Please design the column that lifts a painting robot off its cell frame. Take the frame's surface and the robot's vertical axis as datum.

A 22 mm steel plate is welded on top of the column, and the plate's upper face must be 175 mm above the frame. The plate's nearest edge is 138 mm from the axis. Below, the column is welded to a flat steel pad 300 mm square, centred on the axis. Leave a ledge of at least 6 mm for a fillet weld outside, at both ends.

The robot weighs about 150 kg. A hard stop can put up to 7,000 N·m of overturning moment on the column, and a blow on the waist's end stop some 4,300 N·m of twist. Both can come from any direction. The booth has water-borne overspray and wash water. We need 300 a year.

Moment and twist come from every direction, so a round tube is the natural section: it is equally strong all round and closed against twist. S235 welds readily to plate and frame.

The ledge limits the diameter to 2 × (138 − 6) = 264 mm. Round S235 tube comes in 244.5 and 273 mm, and 273 mm would leave a ledge of only 1.5 mm. I take 244.5 mm, which leaves over 15 mm at the plate's nearest edge and over 27 mm on the pad. With an 8 mm wall the section modulus is 340,000 mm³. Overturning then gives 7,000,000 / 340,000 = 21 MPa, and the twist about 6 MPa in shear, so the tube is far from yield.

The length is 175 − 22 = 153 mm. The piece is sawn square from stock tube and has no other features; holes and locating faces belong to the plate. Paint goes on after welding, because the welds would burn it off.

The part in build123d (millimetres):

```python
"""Riser tube."""

from build123d import *

RISER_H = 175
RISER_D = 244.5  # a stock size
RISER_WALL = 8
RISER_PLATE_T = 22

with BuildPart() as part:
    with BuildSketch():
        Circle(RISER_D / 2)
        Circle(RISER_D / 2 - RISER_WALL, mode=Mode.SUBTRACT)
    extrude(amount=RISER_H - RISER_PLATE_T)

result = part.part
```
